On top of a vacuum oven's control housing, the customer's pump hose, 9 mm in bore and held by an 8 mm wide clip, has to push onto a 9.53 mm tube end. Below the roof stands the vacuum valve, whose 10 mm compression socket points straight up; taking the roof's upper face as datum, the socket's mouth is 17 mm down and its floor 30 mm down, and the connection passes an 11 mm hole in the 1.2 mm roof. It may rise 75 mm above the roof, sees full vacuum inside, the hose's pull and vapours from drying and curing, and shouldn't throttle the valve's 6 mm seat. We build 400 ovens a year with one each.

Two standards meet in this piece: 10 mm for the valve's ferrule and 9.53 mm for the hose. A plain tube can't give both diameters, so it is turned in one piece from 304 stainless, which resists the vapours and leaves no joint to leak.

It is 55 mm long: 30 mm from the socket's floor to the top of the roof, and 25 mm above it for the hose and its clip. The 10 mm length runs 27 mm up and ends 3 mm below the roof's upper face. Once fitted, the 9.53 mm end has 0.7 mm of room in the roof's hole.

The bore is 7 mm, wider than the valve's 6 mm seat, so the seat stays the narrowest place. That leaves a 1.5 mm wall under the ferrule and 1.26 mm under the hose. Vacuum hardly loads it: 0.101 × 4.8 / 1.26 ≈ 0.4 MPa. Both ends have a 0.3 mm chamfer to lead them into socket and hose.

The part in OpenSCAD (millimetres):

```openscad
// Vacuum port, upright. z = 0 is its lower end, on the socket's floor, 30 mm below the roof's upper face.

$fn = 96;

GAP = 0.3;
HEIGHT = 410;
FOOT = 15;
TOP = FOOT + HEIGHT;
VENT = [-84, 375];
LARGE = 10;
SOCKET = 13;
VACUUM_PORT = [LARGE, 9.53, 7];
PORT_UP = 25;
VALVE_SIDE = 33;
PORT_Z = VENT[1] + VALVE_SIDE - SOCKET;
PORT_H = TOP + PORT_UP - PORT_Z;
PORT_STEP = 27;

module make_port(tube, end, bore) {
    rotate_extrude()
        polygon([
            [bore / 2, 0],
            [tube / 2 - GAP, 0],
            [tube / 2, GAP],
            [tube / 2, PORT_STEP],
            [end / 2, PORT_STEP],
            [end / 2, PORT_H - GAP],
            [end / 2 - GAP, PORT_H],
            [bore / 2, PORT_H]
        ]);
}

make_port(VACUUM_PORT[0], VACUUM_PORT[1], VACUUM_PORT[2]);
```
